Please design the connecting link between a crank pin and a rocking rod on a wooden toy. It pushes and pulls once per crank turn, at up to 110 turns a minute.

Take the rocking rod's centre as datum. The crank pin is parallel to it, 35 mm away. Both are smooth 2 mm steel, and the link must turn freely on each. Soft bushes, 5 mm across, stand on both sides of it at each end, with 2.6 mm between their faces. The load along the link reaches 10 N in either direction.

The toy is used indoors by children from six years, who snap this piece out of a flat kit board and hang it on by hand. Two go into each toy, 100,000 a year.

With 2.6 mm between the bushes, 2 mm plywood leaves 0.3 mm of play on each side, so the link neither binds nor wobbles much. It is cut by laser with the other pieces of the board, holes first.

The two holes are 2.2 mm and run straight on the steel. A 10 N load on 2 × 2 mm of wood is 2.5 MPa, so they need no liners.

The link is a plain slot shape, 46 mm long and 11 mm wide. That leaves 4.4 mm of wood around each hole and gives the 5 mm bushes a full face to rub on. At a hole the section is (11 - 2.2) × 2 = 17.6 mm², which 10 N loads to 0.6 MPa. The width is for handling and for snapping out whole, not for strength.

One stub midway on each long edge, 1 mm wide and 0.2 mm high, is what remains of the bridges to the board.

The model, in build123d:

```python
"""Link."""

from build123d import *

ROD_D = 2  # toy shaft wire
RUN_HOLE = ROD_D + 0.2
LINK_L = 35
PLY = 2
LINK_W = 11
STUB = (1, 0.2)  # width and height of what is left of a bridge to the kit's board; cut with the outline


def both_sides(x, y, z=0):
    return (x, y, z), (x, -y, z)


def stubs(width, places):
    """On both long edges of a piece of that width."""
    with BuildSketch() as marks:
        with Locations(*[at for u in places for at in both_sides(u, width / 2)]):
            Rectangle(STUB[0], 2 * STUB[1])
    return marks.sketch


with BuildPart() as link:
    with BuildSketch():
        with Locations((LINK_L / 2, 0)):
            SlotCenterToCenter(LINK_L, LINK_W)
        add(stubs(LINK_W, [LINK_L / 2]))
        with Locations((0, 0), (LINK_L, 0)):
            Circle(RUN_HOLE / 2, mode=Mode.SUBTRACT)
    extrude(amount=PLY)

result = link.part
```
